The drone's pouch cell stands upright in a shaft between two hard, flat stops 29.6 mm apart. The cell is nominally 27 mm long, but the supplier allows 0.5 mm more or less. Its ends measure 15 by 7.5 mm, with rounded corners.

I need something at each end that keeps the cell from rattling in flight, since the motion sensor would feel it, and that softens the knock when the drone falls 1.5 m onto a floor. It must not catch on the shaft's walls as the cell slides in, and it should stay with the cell when the cell is changed. Both ends should take the same piece: 400,000 a year.

Half of the spare length, (29.6 − 27) / 2 = 1.3 mm, is left at each end. A pad of 2 mm soft EVA foam is squeezed there by 0.7 mm, or 35 %. With the longest cell the gap is 1.05 mm and with the shortest 1.55 mm, so the squeeze stays between 22 and 48 %: always tight, never solid.

The outline is 14 by 6.5 mm with 1 mm corners. That keeps it half a millimetre inside the cell's edge all round, clear of the shaft.

The shape is flat, so a steel-rule die cuts it from self-adhesive sheet. The adhesive holds it to the cell, and no separate fixing is needed.

The part in CadQuery (millimetres):

```python
"""Foam pad."""

import cadquery as cq

CELL_W = 15
CELL_T = 7.5
PAD_L, PAD_W, PAD_T, PAD_CORNER = CELL_W - 1, CELL_T - 1, 2, 1

result = (
    cq.Workplane("XY")
    .rect(PAD_L, PAD_W)
    .extrude(PAD_T)
    .edges("|Z")
    .fillet(PAD_CORNER)
)
```
